A 5 kg battery, 200 mm wide, 160 long and 80 high, lies on the flat base plate of an indoor robot and needs an end stop at each short way out, fore and aft. The plate has two M4 threads for each stop, 26 mm apart and 14 mm out from the battery's end face. A foam pad 25 mm wide and 20 high, squeezed to 2 mm, sits between stop and battery, centred 18 mm above the plate. Braking down a ramp pushes with about 12 N. The rear stop comes off from above whenever the battery is changed. 1,000 are needed a year.

The stop only has to hold 12 N at pad height, so a bent strip is enough: 2 mm stainless sheet, laser cut and folded once, with no coating to chip when it is taken off. It is 42 mm wide, which leaves 8 mm beyond each screw's centre. The upright wall starts 2 mm from the battery, the thickness of the squeezed foam, and rises to 30 mm. Its flat begins 4 mm up, so the pad, from 8 to 28 mm, lies wholly on it.

At the bend the load makes about 12 × 17 = 204 N mm, or 7 MPa. The foot points away from the battery and ends 22 mm out. That puts both 4.5 mm holes in the open, where a driver reaches them straight from above. One bend and a symmetrical outline let the same piece serve both ends.

The part in CadQuery (millimetres):

```python
"""Battery angle."""

import cadquery as cq

ANGLE_PITCH = 26
FOAM_T = 2
STRAP_T = 2
STRAP_FOOT = 14
CLEAR = {3: 3.4, 4: 4.5, 5: 5.5, 6: 6.6, 8: 9}  # ISO 273, medium

inner = FOAM_T + STRAP_T

result = (
    cq.Workplane("XZ")
    .polyline([
        (FOAM_T, 0),
        (STRAP_FOOT + 8, 0),
        (STRAP_FOOT + 8, STRAP_T),
        (inner, STRAP_T),
        (inner, 30),
        (FOAM_T, 30),
    ])
    .close()
    .extrude((ANGLE_PITCH + 16) / 2, both=True)
    .edges(cq.selectors.NearestToPointSelector((inner, 0, STRAP_T)))
    .fillet(STRAP_T)
    .edges(cq.selectors.NearestToPointSelector((FOAM_T, 0, 0)))
    .fillet(2 * STRAP_T)
    .copyWorkplane(cq.Workplane("XY", origin=(STRAP_FOOT, 0, STRAP_T)))
    .pushPoints([(0, ANGLE_PITCH / 2), (0, -ANGLE_PITCH / 2)])
    .hole(CLEAR[4])
)
```
